Under the elbow of an indoor robot arm, an opening of 39 by 48 mm gives access to a motor, and this part closes it. Measured from the opening's centre, tapped M3 holes lie 23.5 mm to each side along the 39 mm direction and 25 mm along the other. The machined seat round the opening is 55 by 61 mm with 3.5 mm corners, sunk 0.7 to 1.2 mm into the elbow's curved belly; the motor comes within 3.6 mm of the seat's plane. The hatch is bumped by fixtures and removed by fitters. Make 1,500 a year.

A flat plate does this job, since the seat is flat and only 3.6 mm is free behind it. I cut it by laser from 1.5 mm DC01 steel and paint it; no mould or bend is needed.

The plate is 54 by 60 mm with 3 mm corners, which leaves 0.5 mm all round in the seat. It overlaps the opening by 7.5 mm on two sides and 6 mm on the others, enough for a screw in each corner. The holes are 3.4 mm for M3, so the plate can settle in its recess.

At 1.5 mm it stands slightly proud of the belly, by up to 0.8 mm. A thinner sheet would lie flush but dent sooner, and this face gets bumped.

CAD program (CadQuery, mm):

```python
"""Elbow hatch. x runs along the opening's 39 mm direction; the opening's centre is at x = -2.5, y = 0. The face at z = 1.5 lies on the seat, the one at z = 0 is outside."""

import cadquery as cq

CLEAR = {3: 3.4, 4: 4.5, 5: 5.5, 6: 6.6, 8: 9}
HATCH = (-29.5, -30, 24.5, 30, 3)
HATCH_T = 1.5
HATCH_SCREWS = [(21, 25), (-26, 25), (-26, -25), (21, -25)]

u0, v0, u1, v1, r = HATCH

result = (
    cq.Workplane("XY", origin=(u0, v0, 0))
    .box(u1 - u0, v1 - v0, HATCH_T, centered=False)
    .edges("|Z")
    .fillet(r)
    .faces(">Z")
    .workplane(origin=(0, 0, 0))
    .pushPoints(HATCH_SCREWS)
    .hole(CLEAR[3])
)
```
